Four electrodes per tool holder, 100 a year, carry current to a stack of piezo rings that vibrates at 100 kHz. Each lies on a silvered ring of Ø15 × Ø6 × 2 mm, is squeezed with 5.2 kN, and is threaded over a Ø5.95 insulating sleeve. Outside the stack, a 0.6 mm link wire and the end of a 1 mm lead must be soldered to it, and the housing's wall is 13 mm from the stack's axis on that side.

The whole ring face should be contacted and evenly pressed, so the electrode is a flat ring of the same Ø15 × Ø6, with a tag for the solder.

Phosphor bronze foil conducts, solders well and stands repeated bending at the tag. At 0.2 mm it adds little soft length to the stack. A laser cuts it from sheet, so 100 a year need no punch.

The tag is 3 mm wide and ends 11 mm from the axis, 2 mm short of the wall. Its 1.2 mm eye is centred at 9.5 mm and takes the link wire with room for solder. That leaves 1.4 mm of foil between the eye and the ring's rim, so the joint stays off the ceramic.

The model, in CadQuery:

```python
"""Electrode. A foil ring with a solder tag"""

import cadquery as cq

RING_D = 15
RING_BORE = 6
FOIL_T = 0.2
TAG_W = 3
TAG_R = 9.5
TAG_HOLE = 1.2

disc = cq.Workplane("XY").circle(RING_D / 2).extrude(FOIL_T)
tag = (
    cq.Workplane("XY")
    .center(TAG_R / 2, 0)
    .slot2D(TAG_R + TAG_W, TAG_W)
    .extrude(FOIL_T)
)
holes = (
    cq.Workplane("XY")
    .circle(RING_BORE / 2)
    .moveTo(TAG_R, 0)
    .circle(TAG_HOLE / 2)
    .extrude(FOIL_T)
)

result = disc.union(tag).cut(holes)
```
